One finger of a small gripper is driven by a motor; this crank makes the other finger copy it. Put the origin on its axis and the finger's pivot at 29 mm along +x.

The driving gear has module 1.5, a 20° pressure angle and 14 teeth to the full circle, on a centre 21 mm away. Seen from this crank, that centre lies at −165° with the fingers open and at −92° with them closed. When open, the driver has a tooth exactly on the line of centres. Allow 0.25 mm of backlash.

At both ends a 4-40 screw clamps the crank on the end of a bush, 6.4 mm across at the axis and 4.9 mm at the finger; all turning happens on the bushes. A link 6.4 mm wide moves in the same plane on the gear's side. When closed, its centre line is 6.95 mm from the crank's.

At stall the teeth pass on 0.145 N m. It works dry, indoors. 1,000 a year.

Gear and arm can be one flat piece, so no joint between them can slip. It is laser-cut from 3.2 mm polycarbonate, and the teeth cost only cutting time.

The gears turn 73°, just under three tooth pitches, so six teeth are enough, from −75° to −204°. They stand half a pitch off the line of centres at −165°, where the driver's tooth needs a gap. Each tooth is thinned by 0.125 mm for its half of the backlash. The rest of the hub is a plain 19 mm disc.

At stall a tooth carries 145 / 10.5 = 13.8 N. It is about 2.1 mm thick at the root and 3.4 mm high, so bending reaches 20 MPa, which polycarbonate bears for short stalls.

The arm is 6.4 mm wide, like the bush at its axis, and passes the link with about 0.5 mm to spare. Both holes are 3 mm: they only clear the 2.84 mm screws, since nothing turns in them.

CAD program (build123d, mm):

```python
"""Following crank."""

from math import acos, cos, degrees, pi, radians, sin, tan
from build123d import *

CRANK_ANGLE = 75  # with the fingers open: the driver's centre then lies at -90 - 75 = -165 degrees
SHEET = 3.2  # 1/8 inch polycarbonate
MODULE, TEETH, PRESSURE_ANGLE, BACKLASH = 1.5, 14, 20, 0.25
SECTOR = range(-4, 2)  # teeth: number k stands k + 0.5 pitches clockwise of the line of centres, with the fingers open
GEAR_BLANK = 19
CRANK, LINK_W, LINK_HOLE = 29, 6.4, 3


def polar(radius, angle):
    return (radius * cos(radians(angle)), radius * sin(radians(angle)))


def gear_crank_outline(angles):
    """An arm along +x on a blank with involute teeth at these angles."""
    pitch = MODULE * TEETH / 2
    base, root, tip = pitch * cos(radians(PRESSURE_ANGLE)), pitch - 1.25 * MODULE, pitch + MODULE

    def flank(radius, side):
        roll = acos(base / max(radius, base))
        involute = tan(radians(PRESSURE_ANGLE)) - radians(PRESSURE_ANGLE) - (tan(roll) - roll)
        return polar(radius, side * degrees((pi * MODULE - BACKLASH) / (4 * pitch) + involute))

    with BuildSketch(mode=Mode.PRIVATE) as tooth:
        with BuildLine():
            for side in (-1, 1):
                Polyline((0, 0), flank(base, side))
                ThreePointArc(flank(base, side), flank(pitch + MODULE / 4, side), flank(tip, side))
            ThreePointArc(flank(tip, -1), (tip, 0), flank(tip, 1))
        make_face()
    with BuildSketch(mode=Mode.PRIVATE) as crank:
        Circle(GEAR_BLANK / 2)
        Polygon((0, 0), *[polar(tip, a) for a in sorted(angles)], align=None, mode=Mode.SUBTRACT)
        Circle(root)
        with Locations(*[Rot(0, 0, a) for a in angles]):
            add(tooth.sketch)
        SlotCenterPoint((CRANK / 2, 0), (0, 0), LINK_W)
        with Locations((CRANK, 0)):
            Circle(LINK_HOLE / 2, mode=Mode.SUBTRACT)
    return crank.sketch


outline = gear_crank_outline([-90 - CRANK_ANGLE - (k + 0.5) * 360 / TEETH for k in SECTOR])
with BuildPart() as crank:
    with BuildSketch():
        add(outline)
        Circle(LINK_HOLE / 2, mode=Mode.SUBTRACT)
    extrude(amount=SHEET)

result = crank.part
```
